- Holds a satellite antenna clear of a steel deck.
- Below: a magnet foot with an M8 threaded bush, 13 mm deep and 12 mm across at its top face.
- Above: the antenna, 150 mm across and 0.38 kg, with a 5/8-11 thread 22 mm deep. The flat round its thread is 38 mm across.
- A cable plug hangs 24 mm below the antenna, 46 mm off the axis. Its 5 mm cable must bend away above the foot, so the two seats should be at least 60 mm apart.
- Twigs push sideways with up to 30 N, about 33 mm above the antenna's seat.
- Rain, spray residue, all seasons.
- Yearly need: 40.

The mast is a plain post with a male thread on each end, turned from 18 mm bright bar whose skin stays as it is. 303 stainless cuts freely and, once passivated, serves outdoors, though it may stain.

The seats are 72 mm apart, which leaves 48 mm below the plug for the cable's bend. The 18 mm body gives a shoulder wider than the 12 mm bush and inside the antenna's 38 mm flat.

The M8 stud is 12 mm long and the 5/8-11 stud 21 mm, each 1 mm short of its hole's bottom, so the shoulders seat first. Reliefs at both shoulders let the threads run out. The weakest section is the lower relief, 6.2 mm across: 30 × (72 + 33) / 23.4 mm³ = 135 MPa, even without help from the shoulder.

The part in FreeCAD (millimetres):

```python
"""Antenna mast."""

import FreeCAD as App
import Part
from FreeCAD import Vector

MAST_D, MAST_L, MAST_THREAD, MAST_STUDS = 18, 72, 15.875, (12, 21)  # M8 below, 5/8-11 UNC above


def half_section(*points):
    """The half section of a round piece through (diameter, z) or (diameter, z, chamfer)."""
    spots, outline = [Vector(p[0] / 2, 0, p[1]) for p in points], []
    for k, (spot, point) in enumerate(zip(spots, points)):
        beside = (spots[k - 1], spots[(k + 1) % len(spots)])
        outline += [spot + (other - spot).normalize() * point[2] for other in beside] if len(point) > 2 else [spot]
    return Part.Face(Part.makePolygon(outline + [outline[0]]))


low, high = MAST_STUDS
profile = half_section((0, -low), (8, -low, 0.8), (8, -2.5), (6.2, -2.5), (6.2, 0), (MAST_D, 0), (MAST_D, MAST_L), (12.8, MAST_L), (12.8, MAST_L + 4.5),
                       (MAST_THREAD, MAST_L + 4.5), (MAST_THREAD, MAST_L + high, 1.5), (0, MAST_L + high))
mast = profile.revolve(Vector(0, 0, 0), Vector(0, 0, 1), 360)

result = mast
Part.show(result)
```
